A toothed wheel at the elbow of a prosthetic arm winds in the hand's cord. Design the thumb latch that stops it from running back, anticlockwise seen from +Z. Datum: wheel axis, X away from the hand, Z = 0 at the wheel's lower face, mm.

- Wheel: root radius 15; radial tooth faces 1.3 high, every 7.5°. When latched they stand at 147.5°, 155° and so on. When the wheel has run right back, a web covers this spot from Z 7.0 up.
- Pivot: 2 mm wire at (−22.5, −3.7).
- Recess: floor Z −0.3, cover Z 9.0; screw boss of radius 3 at (−47, 0); side wall beyond Y −7, from X −31 to −20.
- Off stop: face from (−23.6, 1) to (−21.6, 5.7), on a pier that runs along Y 1 to X −35. On is 15° clockwise.
- Fixed cam for both positions, corners (−41.5, 0.9), (−39.0, 2.7), (−39.2, 6.4).
- The thumb reaches in beyond Y −8.5.

The wheel carries 5.4 N m. Teeth must click past when it winds in. Sweat, rinsing; 60 a year.

At the teeth, 5.4 N m is 5,400 / 15.7 = 344 N. One tooth of 1.2 × 5.6 mm would have 51 MPa, about where PETG yields, so the pawl has three, biting 1.2, 1.2 and 0.9 mm. The wheel's web limits the pawl to 5.6 mm of thickness, which leaves 1.4 mm under the web. The faces then have 18.5 mm² and 19 MPa. The push passes about 3 mm beside the pivot, on the side that draws the pawl deeper into the teeth.

Pawl, thumb piece and spring are one PETG print. It lies flat, so the spring bends along its layers. The body is 8.8 mm thick and floats 0.5 mm in the recess.

The spring is a leaf about 15 mm long, 1.2 mm thick at its root and 0.9 mm at its tip. Its nose rides over the cam. A lift of about 1.7 mm strains the root by 1.5 × 1.2 × 1.7 / 15² = 1.4%, which PETG takes repeatedly. The leaf stands in a tunnel, whose 2.4 mm roof ties the thumb piece to the pawl.

CAD program (CadQuery, mm):

```python
"""Latch. Pawl, thumb piece and spring in one. The spring's nose lies on one side or the other of a peak, off or on."""

import math
import cadquery as cq

GAP = 0.3  # running clearance between printed faces
PUSH = 0.15  # clearance a side where a piece is only pushed in
LEAD_IN = 0.5
FAR = 90  # reach of cutting sketches
ROOT_R = 15
TOOTH_H = 1.3
TOOTH_PITCH = 7.5
TOOTH_LAND = 1
AXLE_AT = (-22.5, -3.7)
AXLE_D = 2
HUB_R = 3
LATCH_SWING = 15
LATCH_T = 8.8
PAWL_ANGLE, PAWL_BITES, PAWL_BACK, PAWL_TIP_R = 147.5, (1.2, 1.2, 0.9), 2, 0.15  # three teeth, 18.5 mm2 of face: 19 MPa at 5.4 N m
PAWL_T = 5.6  # 1.4 under the ratchet's web, of which the two pieces' float takes 0.5
THUMB_PIECE = ((-33.5, -12.8), (-39, -15.8), (-43.5, -18), (-49.5, -17.2), (-51.5, -13.5), (-51, -9))
THUMB_NOTCH = ((-35.3, -8.5), (-35.3, -11.2), (-33.5, -11.8))
LEAF_X, LEAF_T, LEAF_TIP_T, LEAF_H, LEAF_ROOT_Y, LEAF_SLOT = -39.5, 1.2, 0.9, 5.8, -14, 1.2
NOSE_Y, NOSE_H, NOSE_W, NOSE_R, BRIDGE_Y, BRIDGE_T = 0.9, 2.1, 2, 0.3, -7, 2.4
SIDE_WALL_Y = -7
SIDE_WALL_X = -31
BOSS_R = 3
PIER_X = -35
SCREW_X = -47


def polar(radius, angle, centre=(0, 0)):
    return (centre[0] + radius * math.cos(math.radians(angle)), centre[1] + radius * math.sin(math.radians(angle)))


def turned(point, angle, centre=(0, 0)):
    u, v = point[0] - centre[0], point[1] - centre[1]
    return polar(math.hypot(u, v), math.degrees(math.atan2(v, u)) + angle, centre)


def corners(body, points):
    """The upright edges of the body at these points."""
    upright = body.edges("|Z")
    return body.newObject([upright.edges(cq.selectors.NearestToPointSelector((x, y, 0))).val() for x, y in points])


def pawl():
    """The latch's pawl when it is off: from its throat over its teeth to the top and the foot of its back."""
    tips, engaged = ROOT_R + TOOTH_H, []
    for k, bite in enumerate(PAWL_BITES):
        face, ramp = PAWL_ANGLE + k * TOOTH_PITCH, TOOTH_PITCH - 2 * TOOTH_LAND
        heel = face + TOOTH_LAND + ramp * (1 - bite / TOOTH_H) - GAP
        engaged += [polar(tips + (PUSH if k else PAWL_BACK), face), polar(tips - bite, face), polar(tips - bite, heel), polar(tips + PUSH, face + TOOTH_LAND + ramp - GAP)]
    return [*(turned(point, LATCH_SWING, AXLE_AT) for point in engaged[::-1]), polar(HUB_R, 140, AXLE_AT)]


front, arm_x, nose = LEAF_X - NOSE_H - 0.2, LEAF_X + LEAF_T + LEAF_SLOT, (LEAF_X - NOSE_H, NOSE_Y)

part = (
    cq.Workplane("XY")
    .spline(THUMB_PIECE)
    .polyline(
        [
            THUMB_PIECE[-1], (SCREW_X + 2, THUMB_PIECE[-1][1]), (front - LEAD_IN, BRIDGE_Y), (arm_x, BRIDGE_Y), (arm_x + 4, -2.5), *pawl()[::-1],
            polar(HUB_R, -15, AXLE_AT), polar(HUB_R, -95, AXLE_AT), (SIDE_WALL_X - 1.5, SIDE_WALL_Y + GAP), *THUMB_NOTCH,
        ]
    )
    .close()
    .extrude(LATCH_T)
)
part = corners(part, pawl()[-4:-2]).fillet(PAWL_TIP_R)
part = corners(part, pawl()[-2:-1]).fillet(LEAD_IN)

# clears the screw's boss when the latch is on
boss = cq.Workplane("XY").pushPoints([turned((SCREW_X, 0), LATCH_SWING, AXLE_AT)]).circle(BOSS_R + LEAD_IN).extrude(LATCH_T)
hub = cq.Workplane("XY").pushPoints([AXLE_AT]).circle(HUB_R).extrude(LATCH_T)
bore = cq.Workplane("XY").pushPoints([AXLE_AT]).circle((AXLE_D + GAP) / 2).extrude(LATCH_T)
part = part.cut(boss).union(hub).cut(bore)

# The pawl passes under the ratchet's web
part = part.cut(
    cq.Workplane("XY", origin=(PIER_X, AXLE_AT[1] + HUB_R + GAP, PAWL_T)).box(-PIER_X, FAR, FAR, centered=False)
)

# The leaf stands in a tunnel, whose roof ties the thumb piece to the arm
tunnel = (
    cq.Workplane("XY")
    .polyline([(front, 0), (front, LEAF_ROOT_Y), (LEAF_X + LEAF_T, LEAF_ROOT_Y), (arm_x, LEAF_ROOT_Y + 1.5), (arm_x, 0)])
    .close()
    .extrude(LATCH_T - BRIDGE_T)
)
low, high = NOSE_Y - NOSE_W / 2, NOSE_Y + NOSE_W / 2
leaf = (
    cq.Workplane("XY")
    .polyline([(LEAF_X, LEAF_ROOT_Y), (LEAF_X, low), nose, (LEAF_X, high), (LEAF_X + LEAF_TIP_T, high), (LEAF_X + LEAF_T, LEAF_ROOT_Y)])
    .close()
    .extrude(LEAF_H)
)
leaf = corners(leaf, [nose]).fillet(NOSE_R)

result = part.cut(tunnel).union(leaf)
```
